On a rental robot the lines to the gripper are unplugged and changed on site. They need a fixed row of three sockets on the side of the forearm: two for cables and one for an air hose. Each socket passes through a panel by a 16 mm thread and is held by a nut 20 mm across flats.

The forearm offers two flat bosses with M6 threads, 28 mm apart along the arm and level with each other. Take the boss nearer the wrist as datum. The sockets must face the wrist about 20 mm ahead of it, and stand far enough off the arm for a hand to turn the plugs. The robot's own lines come up from under the forearm, so the row runs downward from the height of the bosses. The forearm's own wall lies no higher than the bosses. Someone will pull on a cable before unplugging it, so allow 200 N on any socket. Indoor air; 400 brackets a year.

A plain angle does the job: one leg lies on the bosses, and the other stands across the arm with its sockets toward the wrist. It is laser-cut from 3 mm S235 and bent once, so it needs no tooling of its own.

The bracket is 84 mm wide, which takes three sockets in a row at 27 mm spacing. Nuts 20 mm across flats measure 23 mm over their corners, so nearly 4 mm stay free between them. The holes are 16.3 mm, and their centres stand 23 mm off the bosses.

A 200 N pull acts 20 mm above the foot's surface. Even if only half the width of the bend carries it, that gives about 63 MPa. The lowest socket also stands 57 mm below the screws, so a pull straight off the arm bends the foot across its two holes: 11.4 N m on 48 mm of sheet, or about 158 MPa even without the standing leg's help. S235 yields at 235 MPa, so 3 mm sheet is enough without a rib.

The standing leg lies 22 mm ahead of the front screw. The screw holes are 7 mm, a little wide for M6, which takes up the spread of the cast and drilled bosses.

The part in FreeCAD (millimetres):

```python
"""Socket bracket. Origin on the forearm's axis, under the elbow: x toward the wrist, y out from the arm's side, z up. The datum boss is at (156, 60, -14)."""

import FreeCAD as App
import Part
from FreeCAD import Vector
from math import radians, cos, sin

CLEAR = {3: 3.4, 4: 4.5, 5: 5.5, 6: 6.6, 8: 9, 10: 11, 12: 13.5, 20: 22}


def bent(path, t, r, z):
    """Section of sheet t thick, bent to the inner radius r; path is its outside, along +x and then +y."""
    (x0, y0), (x1, y1), (x2, y2) = path
    cx, cy = x1 - r - t, y1 + r + t
    c, s = cos(radians(45)), sin(radians(45))

    def line(a, b):
        return Part.LineSegment(Vector(*a, z), Vector(*b, z)).toShape()

    def arc(a, radius, b):
        middle = Vector(cx + radius * c, cy - radius * s, z)
        return Part.Arc(Vector(*a, z), middle, Vector(*b, z)).toShape()

    return Part.Face(Part.Wire([
        line((x0, y0), (cx, y1)),
        arc((cx, y1), r + t, (x1, cy)),
        line((x1, cy), (x2, y2)),
        line((x2, y2), (x2 - t, y2)),
        line((x2 - t, y2), (x1 - t, cy)),
        arc((x1 - t, cy), r, (cx, y1 + t)),
        line((cx, y1 + t), (x0, y0 + t)),
        line((x0, y0 + t), (x0, y0)),
    ]))


BULKHEAD_TAPS = [(128, -14), (156, -14)]  # (x, z)
PANEL_T, PANEL_X, PANEL_Z, PANEL_W, PANEL_STEP = 3, 178, -44, 84, 27
PANEL_PATH = [(116, 60), (PANEL_X, 60), (PANEL_X, 98)]

screws = [Part.makeCylinder((CLEAR[6] + 0.4) / 2, PANEL_T + 2, Vector(x, PANEL_PATH[0][1] - 1, z), Vector(0, 1, 0))
          for x, z in BULKHEAD_TAPS]
sockets = [Part.makeCylinder(16.3 / 2, PANEL_T + 2, Vector(PANEL_X - PANEL_T - 1, 83, PANEL_Z + k * PANEL_STEP), Vector(1, 0, 0))
           for k in (1, 0, -1)]

bracket = bent(PANEL_PATH, PANEL_T, PANEL_T, PANEL_Z - PANEL_W / 2).extrude(Vector(0, 0, PANEL_W))
bracket = bracket.cut(screws + sockets)

result = bracket
Part.show(result)
```
